- Needed: 900 a year, for the wrist joints of a robot arm.
- Job: hold a ball bearing's outer ring against its shoulder, so that the bearing takes thrust in both directions.
- Datum: the exposed face of the bearing, z away from it.
- Bearing: 17 x 26 x 5. The outer ring's flat face runs from Ø23 to Ø25.4, where a 0.3 chamfer begins.
- Seat: a round recess, Ø44.25, in an aluminium plate. Its floor lies at z = -0.1 and its rim at z = 1.9.
- The floor has four M2 threads on a 36 circle; they take 0.15 Nm.
- A shaft of Ø19.5 turns through the middle at 3,030 rpm.
- Motor windings begin at z = 3.4.
- Thrust: 49 N at the gear's peak torque.
- Surroundings: dry, warm, closed.

The bearing stands 0.1 out of its seat, so a flat ring screwed down over it has to bend slightly and stays sprung on the outer ring. That calls for a stiff material: S355 has three times aluminium's modulus. No turned step is needed, so the blank is laser cut from sheet.

It is 1.9 thick and fills the recess to its rim, which leaves 1.5 to the windings. The outside is Ø44, with 0.25 of play for a laser-cut edge. The bore is Ø23, so the ring bears on the outer race's full 1.2 wide face and clears the turning shaft by 1.75.

Four M2 countersunk screws keep their heads flush. Each sink is about 1 deep and leaves 0.9 of steel beneath it. At 0.15 Nm a screw pulls about 0.15 / (0.2 x 0.002) = 375 N, so four give 1.5 kN against 49 N of thrust. Zinc plating keeps rust away from the bearing.

The model, in build123d:

```python
"""Small bearing retainer."""

from dataclasses import dataclass
from math import cos, radians, sin, tan
from types import SimpleNamespace
from build123d import *

STATOR_BOND = 0.15  # on diameter, for hot-cured epoxy
TRACK_RELIEF = 0.1  # on diameter, so that a bearing passes a seal's track
SENSOR_ROOM = 1.5  # an angle sensor and its air gap, set on a gauge to 0.05
SETTING = 0.5  # how far an encoder ring can slide each way while it is set
DRILL_POINT = 140
PITCH = {2: 0.4, 2.5: 0.45, 3: 0.5, 4: 0.7, 5: 0.8, 6: 1, 20: 1.5}
CLEAR = {2: 2.4, 2.5: 2.9, 3: 3.4, 4: 4.5, 5: 5.5, 8: 9}
COUNTERSINK = 2.24  # ISO 10642 head, in diameters


class JointSize(SimpleNamespace):
    __hash__ = object.__hash__


LARGE = JointSize(
    name="Large", radius=59, front=62, top=72, branch=68, branch_radius=58.5, wall=4,
    seam=49, seam_slope=17, blends=((-1, 3.5, 32), (1, 8, 32)),
    bolt=4, bolt_circle=106, pilot=96, pilot_depth=4, lip=13, dowel=3, ring=5, bolt_length=12,
    cap_bolt=3, well=6.2, boss=5.5,
    limiter=(4.5, 6), retainer_d=66, retainer_circle=58, snap_ring=(24, 27.5, 1.2),
    gear=25, seat=1.5, spline_d=85, spline=12, cup_d=64, spline_circle=76, spline_bolts=16, spline_bolt_length=30,
    bearing_d=110, race_d=89, inner=18, outer=28, skirt=3.5, roller=6, seal=(85, 100, 6),
    brim=3, brim_bore=92, plate=4, shelf=6, shelf_bore=90, shelf_circle=100, shelf_bolt=5, shelf_bolt_length=25, spot=9,
    case_bolt=3, case_bolt_length=16, stator_d=85, stator_bore=53, stator=27, winding=5, rotor_bore=30,
    ball=(25, 37, 7), ball_name=6805, ball_inner=28.8, grease_seal=(25, 32, 4), nose_seal=(24, 32, 4), shaft_bore=20, flats=22.5,
    tube_d=19, tube_bore=16, tube_ball=(25, 32, 4), tube_ball_name=6705, tube_ball_inner=27.5, case_wall=6,
    star=(18, 22, 1.9), star_arm=5, washer=1.52, lining=1, clutch_spring=(0.6, 1.1, 1.4), clutch_newtons=170, shim=(32, 0.5), clip=(22.9, 31.3, 1.2),
    solenoid=(20, 16, 13), plunger=5, stroke=4, magnet_d=45, track=18.4, post=3, post_circle=78, posts=(20, 12),
    bridge_width=40, bridge_bore=64, bridge_bolt_length=25, lead_hole=13, lead_radius=34,
    board_radius=44, board_flat=42, drop=49, power_d=2.5, lead_d=2, pipe=19,
    watts=470, rated=87, peak=204,
)
SMALL = JointSize(
    name="Small", radius=38, front=45, top=48, branch=49, branch_radius=37.5, wall=3.5,
    seam=27, seam_slope=18, blends=((-1, 5, 14),),
    bolt=3, bolt_circle=68, pilot=60, pilot_depth=3, lip=10, dowel=2, ring=6, bolt_length=12,
    cap_bolt=2.5, well=5.2, boss=4.2,
    limiter=(3.8, 5), retainer_d=44, retainer_circle=36, snap_ring=(16.2, 19.7, 1.2),
    gear=14, seat=0, spline_d=50, spline=7, cup_d=36, spline_circle=44, spline_bolts=8, spline_bolt_length=16,
    bearing_d=70, race_d=53, inner=11, outer=17, skirt=2, roller=4, seal=(50, 58, 4),
    brim=2.5, brim_bore=56, plate=3, shelf=5, shelf_bore=55, shelf_circle=62, shelf_bolt=3, shelf_bolt_length=20, spot=6.2,
    case_bolt=2.5, case_bolt_length=12, stator_d=50, stator_bore=31, stator=16, winding=3.5, rotor_bore=20,
    ball=(17, 26, 5), ball_name=6803, ball_inner=19.9, grease_seal=(17, 23, 3), nose_seal=(16, 22, 3), shaft_bore=13, flats=15,
    tube_d=12, tube_bore=10, tube_ball=(15, 21, 4), tube_ball_name=6702, tube_ball_inner=17.2, case_wall=5,
    star=(11.5, 15, 1.21), star_arm=4, washer=0.76, lining=0, clutch_spring=(0.35, 0.55, 0.85), clutch_newtons=74, shim=(22, 0.3), clip=(15.2, 22.2, 1),
    solenoid=(16, 10, 8), plunger=3, stroke=3, magnet_d=34.5, track=13.5, post=2.5, post_circle=44, posts=(13, 10),
    bridge_width=26, bridge_bore=37, bridge_bolt_length=20, lead_hole=7, lead_radius=19.5,
    board_radius=32, board_flat=29, drop=33, power_d=1.6, lead_d=1.3, pipe=14,
    watts=100, rated=10, peak=34,
)
MAGNET_DISC = 1.7
RETAINER = 1.9
RETAINER_SCREW, RETAINER_SCREWS = 2, 4
SNAP_ROOM = 2  # in the bearing plate, for the shaft's snap ring
BOARD = 1.6
BOARD_ROOM = 3.5  # under the drive board
for m in (LARGE, SMALL):
    m.spline_end = m.seat + m.spline
    m.inner_end = m.spline_end + m.inner
    m.outer_start = m.seat + m.skirt
    m.outer_end = m.outer_start + m.outer
    m.brim_end = m.outer_end + m.brim
    m.plate_end = m.brim_end + m.plate
    m.spigot_end = m.plate_end + 1.5
    m.shelf_start = m.plate_end + m.plate
    m.shelf_end = m.shelf_start + m.shelf
    m.retainer_start = m.spigot_end - RETAINER
    m.front_ball = m.retainer_start - m.ball[2]
    m.hub_start = m.front_ball - SNAP_ROOM - 1.2 - m.grease_seal[2]
    m.stator_start = m.spigot_end + 1.5
    m.stack_start = m.stator_start + m.winding
    m.stack_end = m.stator_start + m.stator - m.winding
    m.rear_ball = m.stator_start + m.stator + 1.5
    m.case_end = m.rear_ball + m.case_wall
    m.spring_start = m.rear_ball + m.ball[2]
    m.hub_end = m.spring_start + 2.5
    m.clutch_start = m.hub_end + 0.5
    m.star_start = m.clutch_start + m.washer + m.lining
    m.star_end = m.star_start + m.star[2]
    m.clutch_end = m.star_end + m.lining + m.washer
    m.shim_start = m.clutch_end + 2 * m.clutch_spring[1]
    m.clip_start = m.shim_start + m.shim[1]
    m.clip_end = m.clip_start + m.clip[2]
    m.shaft_nose = m.ball[0] - 1
    m.reader = m.case_end + m.posts[0]
    m.shaft_end = m.magnet_end = m.reader - SENSOR_ROOM
    m.output_magnet = m.reader + BOARD + SENSOR_ROOM
    m.tube_ball_start = m.output_magnet + MAGNET_DISC + SETTING
    m.tube_ball_end = m.tube_ball_start + m.tube_ball[2]
    m.tube_end = m.tube_ball_end - SETTING
    m.driver = m.reader + BOARD + m.posts[1]
    m.bridge_end = m.driver - BOARD_ROOM
    m.case_d = m.shelf_bore - 0.6
    m.bridge_pilot = m.shelf_bore - 4
    m.seal_track = m.ball[0] - TRACK_RELIEF
    m.shaft_start = m.seat + 1
    m.seal_floor = m.seat - m.nose_seal[2]
    m.shaft_tip = m.seal_floor + 1
    m.seal_land = m.shaft_nose - 0.03
    m.magnet_seat = m.rotor_bore - 0.05
    m.case_bore = m.stator_d + STATOR_BOND
LARGE.cap_screws = [(50 * cos(radians(a)), 50 * sin(radians(a))) for a in (56, 141, -141, -56)]
SMALL.cap_screws = [(-30, 0), (35, 25), (35, -25)]
LARGE.lamps, LARGE.button = [(29, 26), (35, 26), (29, -27)], (38, -26)
SMALL.lamps, SMALL.button = [(22, 25), (27, 25), (27, -25)], (-17, 0)
LARGE.dishes = [(LARGE.button, 13)]
SMALL.dishes = [(SMALL.button, 9)]
LARGE.scoops, SMALL.scoops = [], [((-24, 0), 13, 2), ((35, -16), 8, 3.5)]  # open to the rim: inner end, width and corner radius
LARGE.sockets = {  # plug, x, y and turn on the drive board
    "bore power": ("Power plug", -20, -10, 90), "bore data": ("Bus plug", -20, 11, 90), "wrist power": ("Wrist power plug", -31, -2, 90),
    "branch power": ("Power plug", 15, 19, 0), "branch data": ("Bus plug", 33, 20, 0), "motor": ("Motor plug", 38, 0, 90), "brake": ("Signal plug", -14, 35, 0),
    "light 1": ("Signal plug", 22, -19, 0), "light 2": ("Signal plug", 21, -24, 0), "release": ("Signal plug", 24, -14, 0),
}
SMALL.sockets = {
    "bore power": ("Wrist power plug", -13, -9, 90), "bore data": ("Bus plug", -13, 10, 90),
    "branch power": ("Wrist power plug", 13, 10, 0), "branch data": ("Bus plug", 23, 17, 0), "motor": ("Wrist motor plug", 26, 0, 90), "brake": ("Signal plug", -21, 15, 0),
    "light 1": ("Signal plug", 22, -16, 0), "light 2": ("Signal plug", 21, -21, 0), "release": ("Signal plug", -21, -15, 0),
}
LARGE.button_loop = [(10, -9), (10, 14), (31, 14), (31, -6), (40, -11), (39, -18.5)]  # the release lead's corners over the drive board
SMALL.button_loop = [(-11, -26), (13, -26), (19, -8), (19, 2), (7, -6), (-9, -4)]
LARGE.reader_socket, SMALL.reader_socket = (12, -33), (6, -21)
UPPER_TUBE_D = 94
UPPER_TUBE_WALL = 3
FOREARM_TUBE_D = 61
FOREARM_TUBE_WALL = 2.5
LARGE.collar = SimpleNamespace(tube=UPPER_TUBE_D, bore=UPPER_TUBE_D - 2 * UPPER_TUBE_WALL, flange=4, cone=104, spigot=20, flute=10)
SMALL.collar = SimpleNamespace(tube=FOREARM_TUBE_D, bore=FOREARM_TUBE_D - 2 * FOREARM_TUBE_WALL, flange=4, cone=66, spigot=15, flute=6.4)


@dataclass(frozen=True)
class Holes:
    """Like holes in a face whose z points out of the metal. kind: drill, flat (flat-bottomed), tap or ream."""

    what: str
    face: Plane
    spots: list
    d: float
    depth: float
    kind: str = "drill"
    through: bool = False
    sink: float = 0
    counterbore: tuple = ()

    @property
    def core(self):
        """The drill's diameter."""
        return round(self.d - {"tap": PITCH.get(self.d), "ream": 0.2}.get(self.kind, 0), 2)

    @property
    def core_depth(self):
        """How deep the drill's full diameter goes."""
        return self.depth + (0 if self.through else {"tap": 2 * PITCH.get(self.d, 0), "ream": 0.6}.get(self.kind, 0))

    def seats(self, sunk=0):
        """Where the fasteners of these holes bear."""
        sunk += self.counterbore[1] if self.counterbore else 0
        return [self.face.location * Pos(x, y, -sunk) for x, y in self.spots]


def polar(radius, angle):
    return radius * cos(radians(angle)), radius * sin(radians(angle))


def circle_of(count, diameter, start=0):
    return [polar(diameter / 2, start + k * 360 / count) for k in range(count)]


def facing_up(z):
    return Plane.XY.offset(z)


def broken(outline):
    """The corners (radius, z) of a half section given as (diameter, z) or (diameter, z, chamfer)."""
    corners, points = [Vector(p[0] / 2, p[1]) for p in outline], []
    for k, p in enumerate(outline):
        here = corners[k]
        beside = (corners[k - 1], corners[(k + 1) % len(corners)])
        points += [here + (other - here).normalized() * p[2] for other in beside] if len(p) > 2 else [here]
    return [(p.X, p.Y) for p in points]


def half_section(outline):
    with BuildSketch(Plane.XZ) as section:
        with BuildLine():
            Polyline(broken(outline), close=True)
        make_face()
    return section.sketch


def hole_shape(h):
    outline = [(0, 0)]
    if h.sink:
        outline += [(h.sink, 0), (h.d, (h.d - h.sink) / 2)]
    elif h.counterbore:
        outline += [(h.counterbore[0], 0), (h.counterbore[0], -h.counterbore[1]), (h.d, -h.counterbore[1])]
    else:
        outline += [(h.d, 0)]
    outline += [(h.d, -h.depth)]
    if h.core_depth > h.depth:
        outline += [(h.core, -h.depth), (h.core, -h.core_depth)]
    point = 0 if h.through or h.kind == "flat" else h.core / 2 / tan(radians(DRILL_POINT / 2))
    with BuildPart() as hole:
        revolve(half_section(outline + [(0, -h.core_depth - point)]), Axis.Z)
    return hole.part


def drill(groups):
    """Cuts groups of holes in the piece that is being built."""
    for h in groups:
        shape = hole_shape(h)
        with Locations([h.face.location * Pos(*spot) for spot in h.spots]):
            add(shape, mode=Mode.SUBTRACT)


def retainer_spots(m):
    return circle_of(RETAINER_SCREWS, m.retainer_circle, 45)


def retainer_plan(m):
    with BuildSketch() as plan:
        Circle(m.retainer_d / 2)
        Circle((m.ball[1] - 3) / 2, mode=Mode.SUBTRACT)
    return plan.sketch


def retainer_screws(m):
    return Holes("retainer screws", facing_up(RETAINER), retainer_spots(m), CLEAR[RETAINER_SCREW], RETAINER, through=True, sink=COUNTERSINK * RETAINER_SCREW)


m = SMALL

with BuildPart() as retainer:
    extrude(retainer_plan(m), amount=RETAINER)
    drill([retainer_screws(m)])

result = retainer.part
```
